- Holds three reaction wheels and two magnetic rods square to each other in a satellite 92 wide inside.
- Datum: centre of the rods' mounting plane; z points to the wheels.
- Flat wheel at (-14, -14): its motor lies below, with a boss 8 across and 1.5 high. Its axle stands above, with a spigot 8.06 across and 1.2 long. Three M2 screws on a radius of 8.5, at 90, 210 and 330 degrees, join them.
- Two upright wheels: M2.5 bracket screws at (16, -30.5), (16, 2.5), (30.5, 16), (-2.5, 16). Their rims pass at z 5.
- Rods below: M2.5 screws from above at (33, -34.2), (33, 22.2), (-34.2, 33), (22.2, 33).
- Walls: M2.5 screws 28 either side of each middle, z 4; 2 mm dowels 21 either side in the x walls.
- Cable lanes 26 x 4 at each wall's middle.
- Load: 0.45 kg at 40 g.
- 2 a year.

Motor and axle meet inside the floor, and that sets its thickness. Boss and spigot together are 1.5 + 1.2 = 2.7 long, so a floor of 3 keeps them apart. One 8.1 bore, with a lead-in on both faces, centres them on each other.

I mill the deck from 6061 so that this bore, the bracket threads and the rim lie in one piece. The upright wheels then clear the floor by 2. The rods' screws are countersunk flush with the floor, so no head stands up under the wheels.

A rim 8 high and 8 wide stands round a 76 pocket. It takes M2.5 threads 5 deep for the walls and two dowel seats in each x side. The load, 0.45 x 9.81 x 40 = 177 N, is 22 N for each of eight wall screws. Notches 28 x 5 in the four sides pass the cables.

The model, in build123d:

```python
"""Attitude deck."""

import math
from build123d import *

INNER = 92
WALL_SCREW_U = 28
DOWEL_D = 2
DOWEL_IN = 4.2
DOWEL_U = 21
PITCH = {2: 0.4, 2.5: 0.45, 3: 0.5, 6: 1}
CLEAR = {2: 2.2, 2.5: 2.9, 3: 3.4, 6: 6.6}
SINK = {2: 4.5, 2.5: 5.6}
RUN_OUT, POINT = 1, 0.3  # a blind hole is drilled this far past its thread; a drill's point per diameter
LEAD_IN = 0.3  # the chamfer at the mouth of a seat
DECK_H, DECK_FLOOR, DECK_POCKET, DECK_POCKET_R, DECK_R, DECK_THREAD = 8, 3, 76, 5.5, 2, 5
NOTCH_W = 28
NOTCH_V = 41
NOTCH_R = 3.5
MOTOR_SEAT = 8.1
MOTOR_SCREWS = [(8.5 * math.cos(math.radians(a)), 8.5 * math.sin(math.radians(a))) for a in (90, 210, 330)]
WHEEL_OFF = 14
WHEEL_OUT = 22
STAY_SCREW_X = 16.5
STAY_SCREW_Z = -6
WINDING_L = 50
ROD_OUT = 33
ROD_SHIFT = -6
SADDLE_T = 6
SADDLE_AT = (WINDING_L + SADDLE_T) / 2 + 0.2
SADDLE_SCREWS = [p for s in (-SADDLE_AT, SADDLE_AT) for p in ((ROD_OUT, ROD_SHIFT + s), (ROD_SHIFT + s, ROD_OUT))]
STAY_SCREWS = [p for s in (-STAY_SCREW_X, STAY_SCREW_X) for p in ((WHEEL_OUT + STAY_SCREW_Z, s - WHEEL_OFF), (WHEEL_OFF - s, WHEEL_OUT + STAY_SCREW_Z))]
FLIP = Rot(0, 180, 0)
TURNS = [Rot(0, 0, 90 * k - 90) for k in range(4)]  # the sides +x, +y, -x, -y


def facing(at, way):
    """The place at a point, with z along a way."""
    return Plane(at, z_dir=way).location


def turned(outline):
    with BuildPart() as solid:
        with BuildSketch(Plane.XZ):
            Polygon(*outline, align=None)
        revolve(axis=Axis.Z)
    return solid.part


def drilled(d, depth):
    return turned([(0, 0), (0, -depth - POINT * d), (d / 2, -depth), (d / 2, 0)])


def seat(d, depth):
    return turned([(0, 0), (0, -depth - POINT * d), (d / 2, -depth), (d / 2, -LEAD_IN), (d / 2 + LEAD_IN, 0)])


def tapped(d, depth):
    core, floor = d - PITCH[d], -depth - RUN_OUT * max(1, d / 3)
    return turned([(0, 0), (0, floor - POINT * core), (core / 2, floor), (core / 2, -depth), (d / 2, -depth), (d / 2, 0)])


def countersunk(d, depth):
    return turned([(0, 0), (0, -depth), (CLEAR[d] / 2, -depth), (CLEAR[d] / 2, (CLEAR[d] - SINK[d]) / 2), (SINK[d] / 2, 0)])


def cut(hole, places):
    with Locations(*places):
        add(hole, mode=Mode.SUBTRACT)


def on_top(points, z):
    return [Pos(x, y, z) for x, y in points]


def from_below(points, z=0):
    return [Pos(x, y, z) * FLIP for x, y in points]


def rim_holes(z):
    """Two in each side of a deck, for the walls' screws."""
    return [turn * facing((u, INNER / 2, z), (0, 1, 0)) for turn in TURNS for u in (-WALL_SCREW_U, WALL_SCREW_U)]


def dowel_holes(z):
    """Two in each of the sides +x and -x, for the walls' dowels."""
    return [turn * facing((u, INNER / 2, z), (0, 1, 0)) for turn in TURNS[::2] for u in (-DOWEL_U, DOWEL_U)]


def notched_square(size, corner, notch):
    with BuildSketch() as outline:
        RectangleRounded(size, size, corner)
        with PolarLocations(NOTCH_V, 4):
            RectangleRounded(4 * NOTCH_R, notch, NOTCH_R, align=(Align.MIN, Align.CENTER), mode=Mode.SUBTRACT)
    return outline.sketch


def deck_blank():
    with BuildPart() as deck:
        extrude(notched_square(INNER, DECK_R, NOTCH_W), amount=DECK_H)
        with BuildSketch(Plane.XY.offset(DECK_FLOOR)):
            RectangleRounded(DECK_POCKET, DECK_POCKET, DECK_POCKET_R)
        extrude(amount=DECK_H, mode=Mode.SUBTRACT)
        cut(tapped(2.5, DECK_THREAD), rim_holes(DECK_H / 2))
        cut(seat(DOWEL_D, DOWEL_IN + RUN_OUT), dowel_holes(DECK_H / 2))
    return deck.part


FLAT_WHEEL = (-WHEEL_OFF, -WHEEL_OFF)
FLAT_MOTOR_SCREWS = [(x - WHEEL_OFF, y - WHEEL_OFF) for x, y in MOTOR_SCREWS]

with BuildPart() as deck:
    add(deck_blank())
    cut(seat(MOTOR_SEAT, DECK_FLOOR), from_below([FLAT_WHEEL]) + on_top([FLAT_WHEEL], DECK_FLOOR))
    cut(drilled(CLEAR[2], DECK_FLOOR), on_top(FLAT_MOTOR_SCREWS, DECK_FLOOR))
    cut(drilled(2.5, DECK_FLOOR), on_top(STAY_SCREWS, DECK_FLOOR))
    cut(countersunk(2.5, DECK_FLOOR), on_top(SADDLE_SCREWS, DECK_FLOOR))

result = deck.part
```
